Behind the piston of an air cylinder, one spear does two jobs: it holds the piston on its rod and, near the end of the return stroke, plugs the air's way out. With the piston's rear face as datum, a 1/4-28 stud stands out 10.6 mm; at the end of travel a fixed block begins 1.5 mm away, a U-cup made for an 11.1 mm rod seals 2.4 mm inside it with its free lip at 10.7 mm, an 11.5 mm bore follows, and the space ends 30 mm from the datum. The plug should act over the last 10 mm or more. The piston pulls on it with up to 0.6 kN, air mustn't leak along the thread, and 1,000 are made yearly.

Brass C360 turns fast to a smooth finish, which the seal's lip needs, so the part is turned and tapped from bar, then slotted.

The body is 11.1 mm across to suit the U-cup, and 17 mm long. The lip closes on the nose about 1.8 mm behind its tip, so the plug works over 17 - 1.5 - 2.4 - 1.8 = 11.3 mm.

The last 2.5 mm tapers to 9.5 mm. That is smaller than the free lip, so the nose enters without catching it.

The thread runs right through, and the stud fills 10.6 mm of it. Tightened to 1.5 N m it clamps with about 1.5 / (0.2 x 0.00635) = 1.2 kN, twice the pull. Thread lock keeps it tight and seals the thread.

A slot 1.5 mm wide and deep across the nose takes a driver, so the sealing surface needs no flats.

CAD program (FreeCAD, mm):

```python
"""Cushion spear. It is also the nut that clamps the piston, and is slotted for a driver."""

import FreeCAD as App
import Part
from FreeCAD import Vector

QUARTER_UNF_D = 6.35
EDGE = 0.3  # broken edges
SLEEVE_D, SLEEVE_L, SLEEVE_LEAD, SLEEVE_LEAD_L = 11.1, 17, 0.8, 2.5
SPEAR_SLOT_W, SPEAR_SLOT_DEPTH = 1.5, 1.5


def half_section(*points):
    """The half section of a round piece, from (diameter, z) points."""
    corners = [Vector(d / 2, 0, z) for d, z in points]
    return Part.Face(Part.makePolygon(corners + corners[:1]))


def cushion_plug(bore_d):
    """Half section of the spear: the piston is at z = 0, and the tapered nose enters the cushion seal."""
    return half_section((bore_d + 2 * EDGE, 0), (SLEEVE_D, 0), (SLEEVE_D, SLEEVE_L - SLEEVE_LEAD_L),
                        (SLEEVE_D - 2 * SLEEVE_LEAD, SLEEVE_L), (bore_d, SLEEVE_L), (bore_d, EDGE))


spear = cushion_plug(QUARTER_UNF_D).revolve(Vector(0, 0, 0), Vector(0, 0, 1), 360)
slot = Part.makeBox(SLEEVE_D, SPEAR_SLOT_W, SPEAR_SLOT_DEPTH,
                    Vector(-SLEEVE_D / 2, -SPEAR_SLOT_W / 2, SLEEVE_L - SPEAR_SLOT_DEPTH))
spear = spear.cut(slot)

result = spear
Part.show(result)
```
